One insulating beam throws all eight blades of a four-pole 690 V switch 25 mm, with 3.5 mm overrun at each end. Datum, in mm: shaft axis, and the beam's underside at OFF.

- Poles: x ±32.5, ±97.5. Each has two blades 5 x 20 x 72, 6.6 apart; 22.4 over their leaf springs. A keeper, 4 x 22, is pressed in from below and holds them endwise.
- Fixed knives, 8 thick, hang at both ends of each pair, from y ±17 outward, with their edges 33.4 up; the neutral's, at x 97.5, from y ±16.4 and 31.4 up.
- Guide pins: 10 diameter, x ±118, in a thermoset base, whose bosses round them, 16 diameter, end 1.5 below the datum. Return springs, 8 diameter, beside them at y ±12.
- Two M5 cam followers, 13 up, inside a 38 diameter sleeve round the shaft, which has slots 13.7 wide for them and their bosses.
- Base pillars 12 x 29.3 pass through at x ±65. Four buffers (10 x 12, 270 N/mm each) surround each pillar at either end. They strike the base 0.5 below the datum and the tray 52 up.
- Side walls 39.5 apart at their foot, 48.7 at the shaft, each leaning out 0.5° upward. The slotted tray above is 56.5 up, but 55.5 at the guides and out to 30 from the shaft, 54.8 at bosses 16 diameter at x ±98, and 50 close to shaft and pillars.
- Two steel teeth sweep 57.7 up, about 22 from the axis. Block them until the beam is within about 3 of open.

Blows reach 10 J. Keep arc gas between poles apart. 2,000 yearly.

The blow decides the section. Eight buffers stop 10 J with √(2 x 10 J x 8 x 270 N/mm) = 6.6 kN, after 3 mm of the 3.5 mm overrun. So the beam is 27 mm high and closed round every blade, with 3.4 mm above and below the windows, but 2.7 mm where the outer poles' windows pass under the tray's bosses. A post 6.6 mm wide keeps each pair apart. Only at shaft and pillars does it dip to 21.5 mm, because there the tray leaves 50 - 28.5 mm.

It is compression-moulded in SMC, a thermoset that shrinks like the base, so the guides 236 mm apart stay in line. Their holes are cored small and drilled to 10.3 mm. Nuts for the followers are moulded in.

Two stems rise 54.6 mm beside the shaft. At OFF they end 3.1 mm below the teeth; until the beam is that close to open, they stand in the way.

Fins beside the pillars slide in the tray's slots and, with the stems and their ribs, leave arc gas above the beam only narrow slits between poles, even in the blow at OFF. There the beam sinks 3 mm while an arc may still burn. So fins and ribs rise to 54.6 mm, like the stems, and still reach 1.6 mm into the tray, which begins 50 mm up. Fins of 51.4 mm would end 1.6 mm below it, and ribs of 50 mm 3 mm below.

At ON, with the overrun, fins and ribs reach 54.6 + 25 + 3.5 = 83.1 mm. The designers of the drive's spring covers and of the switch's lid, both above the tray, are asked to leave them free up to 83.2 mm: with notches right through the covers at the fins, and recesses 1.4 mm deep in the lid over fins and ribs. Both must be settled before the beam is made, or fins and ribs would strike covers and lid in the blow at ON.

Below the beam nothing parts the poles. The blades leave the knives with the beam still 10 mm up, 13.5 mm above the base's floor, and on both sides of each pillar and of the sleeve a gap about 5 mm wide then lies open to arc gas. Before the beam is made, walls on that floor must close these gaps and run in slots in the beam, which must be made stronger round the slots to stand the blow. The model below lacks the slots and the strengthening round them.

The part in build123d (millimetres):

```python
"""Carrier. A beam in one piece, closed round every blade, of a thermoset that shrinks like the base. The guides' holes are cored small, then drilled."""

from math import radians, tan
from build123d import *

DRAFT, BORE_DRAFT, STEEP_DRAFT = 1, 0.5, 3
ROOT_R = 1
WALL_R = 1.5
PLAY = 0.2  # a side, round what sits or runs in a moulding
SNUG = 0.1  # a side, round what a moulding locates
SEAT_PLAY = 0.3  # a side, round what is screwed down in a moulding
END_PLAY = 0.4  # lengthwise, for what lies between two pieces
SIDES = (-1, 1)
HALF_TURNS = (0, 180)
POLE_PITCH = 65
POLES = [k * POLE_PITCH for k in (-1.5, -0.5, 0.5, 1.5)]
SWITCH_W = 295
SWITCH_H = 129
SWITCH_FLOOR = 4
CHAMBER_R = 2
GAP, LAND = 10, 7  # from horn to knife at OFF; flat on flat at ON
HORN_H = 2
KNIFE_T = 8
BEVEL_H = 6
STROKE = GAP + HORN_H + BEVEL_H + LAND
BLADE_H = 20
BLADE_SPREAD = 0.7  # more than a knife can stand off centre, so that both blades always bear
BLADE_REST = KNIFE_T / 2 - BLADE_SPREAD
POCKET_W = 22.4
CARRIER_W, CARRIER_FLOOR, CARRIER_WALL, WEB_H, WEB_Y = 38.6, 3.4, 2.5, 21.5, 15
CARRIER_H = 2 * CARRIER_FLOOR + BLADE_H + PLAY
BRIDGE_L = POLE_PITCH - POCKET_W - 2 * CARRIER_WALL
KNIFE_NOTCH_W, KNIFE_NOTCH_Y, KNIFE_NOTCH_MOUTH = 12, 15, 18
RING_FLAT, RING_Y, WELL_R = 12.5, 23.9, 19.1
OVERRUN = 3.5  # room beyond each end of the stroke, in which the buffers stop the carrier
CARRIER_Z = SWITCH_FLOOR + OVERRUN
HIGHEST_Z = CARRIER_Z + STROKE + OVERRUN
ANVIL_Z = HIGHEST_Z + WEB_H
# Fins and ribs are as high as the stems, so that they stay in the tray while the beam sinks 3 in the blow at OFF
FIN_L, FIN_H, STEM_BACK, STEM_Y, STEM_H = 9, 54.6, 9.5, 20.1, 54.6
STEM_RIB_X, STEM_RIB_Y, STEM_RIB_H = 6.5, 18, STEM_H
RAMP_X = 11
RAMP_LEAN = 4
PILLAR_T = 12
PILLAR_WINDOW = PILLAR_T + 4 * SEAT_PLAY
PILLARS = [(s * POLE_PITCH, 0) for s in SIDES]
KEEPER_T = 4
KEEPER_L = 22
KEEPER_NOTCH = 2
KEEPER_GRIP = 2.8
KEEPER_PRESS = 0.1
KEEPER_Z, KEEPER_H = CARRIER_FLOOR - KEEPER_GRIP, CARRIER_FLOOR + KEEPER_NOTCH - PLAY
BUFFER_H = 12
BUFFER_SEAT_D = 9.7
BUFFER_SEAT_H = 3.5
BUFFER_ROOM_D = 12
BUFFER_AT = (13, 7)
BUFFERS = [(x + sx * BUFFER_AT[0], sy * BUFFER_AT[1]) for x, _ in PILLARS for sx in SIDES for sy in SIDES]
PLINTH_Z, ANVIL_SINK = 7, 2
BUFFER_LEVELS = (PLINTH_Z - CARRIER_Z, ANVIL_Z + ANVIL_SINK - STROKE - CARRIER_Z - BUFFER_H)
GUIDE_X = 118
GUIDES = [(s * GUIDE_X, 0) for s in SIDES]
GUIDE_CORE_D = 9.7
GUIDE_BORE = 10.3
GUIDE_BOSS_D = 16
GUIDE_BOSS_H = 2
RETURN_Y = 12
RETURN_SEAT_Z = 5
RETURN_WELL_D = 9
RETURNS = [(s * GUIDE_X, s * RETURN_Y) for s in SIDES]
ROLLER_W = 5
ROLLER_Y = 14.1
ROLLER_Z = 13
ROLLER_BOSS_W = 13
STUD_L = 6.5
STUD_COLLAR_T = 0.5
STUD_NUT_D = 9
STUD_Y = ROLLER_Y + ROLLER_W / 2 + STUD_COLLAR_T
TRAY_TAB_X = 14.5
TRAY_KEEL_T = 14
TRUNNION_X = 98
TRUNNION_BOSS_DROP = 0.7


def rect(w, h, r=0, at=((0, 0),), turn=0):
    with BuildSketch() as sketch:
        with Locations(*at):
            RectangleRounded(w, h, r, turn) if r else Rectangle(w, h, turn)
    return sketch.sketch


def disc(d, at=((0, 0),)):
    with BuildSketch() as sketch:
        with Locations(*at):
            Circle(d / 2)
    return sketch.sketch


def outline(*corners, r=0):
    with BuildSketch() as sketch:
        with BuildLine():
            Polyline(*corners, close=True)
        make_face()
        if r:
            fillet(sketch.vertices(), r)
    return sketch.sketch


def pad(sketch, z0, z1, taper=0, mode=Mode.ADD):
    """Extrudes the sketch from z0 to z1; with a taper it narrows toward z1, with a negative one it widens."""
    neutral = Plane((0, 0, z0), z_dir=(0, 0, z1 - z0))
    solids = extrude(Pos(0, 0, z0) * sketch, abs(z1 - z0), dir=neutral.z_dir, mode=Mode.PRIVATE).solids()
    if taper:
        solids = [s.draft(s.faces().filter_by(Plane.XY, reverse=True), neutral, taper) for s in solids]
    add(solids, mode=mode)


def pocket(sketch, z0, z1, taper=0):
    pad(sketch, z0, z1, taper, Mode.SUBTRACT)


def through(sketch, plane, width, mode=Mode.ADD):
    """Extrudes the sketch evenly to both sides of the plane."""
    extrude(plane * sketch, width / 2, both=True, mode=mode)


def level(part, z):
    """The edges that lie at the height z."""
    return part.edges().filter_by(lambda e: all(abs((e @ t).Z - z) < 0.001 for t in (0, 0.3, 1)))


def sharp_edges(part, sense):
    """The edges at which two faces meet in a ridge (sense 1) or in a hollow (sense -1)."""
    def sharp(edge):
        (first, along), (second, _) = sides[edge]
        return sense * first.normal_at(along @ 0.5).cross(second.normal_at(along @ 0.5)).dot(along % 0.5) > 0.2

    sides = {}
    for face in part.faces():
        for edge in face.edges():
            sides.setdefault(edge, []).append((face, edge))
    return ShapeList(edge for edge in sides if len(sides[edge]) == 2 and sharp(edge))


def inside_corners(part):
    return sharp_edges(part, -1)


def both_sides(half):
    """A line that is symmetric about X = 0, from its right half."""
    return [(-x, y) for x, y in reversed(half)] + half


def mirrored(x, y):
    return sorted({(sx * x, sy * y) for sx in SIDES for sy in SIDES})


def beam_plan(length, play=0):
    """The carrier's beam, which widens round the cam; with play, its room."""
    half = [(RING_FLAT + play, RING_Y + play), (RING_FLAT + RING_Y - CARRIER_W / 2 + play, CARRIER_W / 2 + play), (length / 2, CARRIER_W / 2 + play)]
    return outline(*half, *[(x, -y) for x, y in reversed(half)], *[(-x, -y) for x, y in half], *[(-x, y) for x, y in reversed(half)])


def buffer_plan(inset):
    """The room in which the four buffers round each pillar bulge."""
    return rect(*[2 * (at - inset) + BUFFER_ROOM_D for at in BUFFER_AT], BUFFER_ROOM_D / 2 - inset, PILLARS)


def blade_windows():
    """Two windows through the carrier in each pole. They are narrowest in the middle, where blade and leaf spring bear."""
    section = rect(POCKET_W / 2 - BLADE_REST, BLADE_H + PLAY, at=[(x + s * (POCKET_W / 2 + BLADE_REST) / 2, CARRIER_H / 2) for x in POLES for s in SIDES])
    with BuildPart() as windows:
        for s in SIDES:
            pad(section, 0, s * CARRIER_W, -BORE_DRAFT)
    return Plane.XZ * windows.part


def ramp_x(z):
    """The leaning edge of a stem, at the height z above the carrier's underside."""
    return RAMP_X - (z - WEB_H) * tan(radians(RAMP_LEAN))


def stem_side(back=-STEM_BACK, top=STEM_H):
    lean = tan(radians(BORE_DRAFT))
    return outline((back, 0), (RAMP_X + WEB_H * lean, 0), (RAMP_X, WEB_H), (ramp_x(top), top), (back + top * lean, top))


def fin_side(x):
    return outline(*[(x + dx, z) for dx, z in both_sides([(FIN_L / 2, 0), (FIN_L / 2 - FIN_H * tan(radians(BORE_DRAFT)), FIN_H)])])


def fin(side, inner, outer):
    """A plate with that side view, between two Y. It leans outward with the base's wall, so that the slit between them stays narrow."""
    lean = STEM_H * tan(radians(BORE_DRAFT))
    with BuildPart() as plate:
        through(outline((inner, 0), (outer + SNUG, 0), (outer + SNUG + lean, STEM_H), (inner + lean, STEM_H)), Plane.YZ, SWITCH_W)
        through(side, Plane.XZ, SWITCH_H, Mode.INTERSECT)
    return plate.part


def between_fins(foot):
    """The side view of the room between each pair of fins, from the height foot up. Above the buffers' seats it leans more than the pillar's window,
    since the mould's halves shut on each other there."""
    knee = BUFFER_LEVELS[1] + BUFFER_SEAT_H
    half = [(PILLAR_WINDOW / 2 - knee * tan(radians(BORE_DRAFT)) - (z - knee) * tan(radians(STEEP_DRAFT)), z) for z in (foot, FIN_H)]
    with BuildSketch() as sides:
        with Locations(*PILLARS):
            add(outline(*both_sides(half)))
    return sides.sketch


def carrier_coring():
    """What is cored from below: the seats of keepers and lower buffers, and room for the base's pillars and bosses."""
    slots = rect(KEEPER_L + 2 * SNUG, KEEPER_T - KEEPER_PRESS, WALL_R, [(x, 0) for x in POLES])
    seat = BUFFER_LEVELS[0] + BUFFER_H
    with BuildPart() as seats:
        pad(rect(PILLAR_WINDOW, 2 * WEB_Y, ROOT_R, PILLARS), 0, FIN_H, BORE_DRAFT)
        through(between_fins(0), Plane.XZ, SWITCH_H, Mode.INTERSECT)
        pad(slots, KEEPER_Z, 0, -STEEP_DRAFT)
        pad(slots, KEEPER_Z, KEEPER_H)
        pad(buffer_plan(0), 0, seat - BUFFER_SEAT_H, DRAFT)
        pad(disc(BUFFER_SEAT_D, BUFFERS), seat - BUFFER_SEAT_H, seat, BORE_DRAFT)
        pad(disc(GUIDE_BOSS_D + 2 * END_PLAY, GUIDES), 0, GUIDE_BOSS_H, DRAFT)
    return seats.part


cored = False

bore, draft = (GUIDE_CORE_D, BORE_DRAFT) if cored else (GUIDE_BORE, 0)
seat, boss_h = BUFFER_LEVELS[1], ROLLER_Z + ROLLER_BOSS_W / 2
notch = outline(*both_sides([(KNIFE_NOTCH_W / 2, KNIFE_NOTCH_Y), (KNIFE_NOTCH_MOUTH / 2, CARRIER_W / 2)]))
with BuildSketch() as plan:
    add(beam_plan(2 * GUIDE_X + GUIDE_BOSS_D))
    with Locations(*[Location((x, 0), turn) for x in POLES for turn in HALF_TURNS]):
        add(notch, mode=Mode.SUBTRACT)
    add(rect(BRIDGE_L, CARRIER_W, at=[(2 * s * POLE_PITCH, -s * (CARRIER_W + GUIDE_BOSS_D + 2 * CARRIER_WALL) / 2) for s in SIDES]), mode=Mode.SUBTRACT)
    fillet(plan.vertices(), CHAMBER_R)
with BuildPart() as carrier:
    pad(plan.sketch, 0, CARRIER_H, BORE_DRAFT)
    # The beam keeps its full height beside the blades' windows, and dips only under the tray's tabs and keels
    pocket(rect(2 * (TRAY_TAB_X + WALL_R), SWITCH_H) + rect(TRAY_KEEL_T + 2 * WALL_R, SWITCH_H, at=PILLARS), CARRIER_H, WEB_H, DRAFT)
    fillet(level(inside_corners(carrier), WEB_H), WALL_R)
    pocket(disc(2 * WELL_R), 0, CARRIER_H, -BORE_DRAFT)
    # Wherever the beam passes a partition, a fin reaches up into the tray and parts the poles' arc gas above the beam.
    # The middle pair are the stems, which also stand in the way of the driver's teeth until every pole is open
    for turn in HALF_TURNS:
        add([fin(fin_side(x), WEB_Y - ROOT_R, CARRIER_W / 2) for x, _ in PILLARS] + [fin(stem_side(), STEM_Y, RING_Y)], rotation=(0, 0, turn))
        # A rib closes the gap between each stem and the sleeve, on one side only: on the other it would strike the drive above at ON
        add(fin(stem_side(STEM_RIB_X, STEM_RIB_H), STEM_RIB_Y, RING_Y), rotation=(0, 0, turn))
    # Two bosses with moulded-in nuts hold the cam followers
    pad(rect(ROLLER_BOSS_W, STUD_L, at=mirrored(0, STUD_Y + ROOT_R)), 0, boss_h, BORE_DRAFT)
    pocket(rect(ROLLER_BOSS_W, 2 * STUD_Y - SNUG), 0, boss_h, -BORE_DRAFT)
    through(disc(STUD_NUT_D, [(0, ROLLER_Z)]), Plane.XZ, SWITCH_H, Mode.SUBTRACT)
    # The post between two windows holds the blades apart at rest
    add(blade_windows(), mode=Mode.SUBTRACT)
    add(carrier_coring(), mode=Mode.SUBTRACT)
    pocket(buffer_plan(0), CARRIER_H, seat + BUFFER_SEAT_H, DRAFT)
    pocket(disc(BUFFER_SEAT_D, BUFFERS), seat + BUFFER_SEAT_H, seat, BORE_DRAFT)
    pocket(disc(GUIDE_BOSS_D + 2 * END_PLAY, mirrored(TRUNNION_X, 0)), CARRIER_H, CARRIER_H - TRUNNION_BOSS_DROP, STEEP_DRAFT)
    pocket(disc(RETURN_WELL_D, RETURNS), CARRIER_H, RETURN_SEAT_Z, BORE_DRAFT)
    pocket(disc(bore, GUIDES), CARRIER_H, 0, draft)

result = carrier.part
```
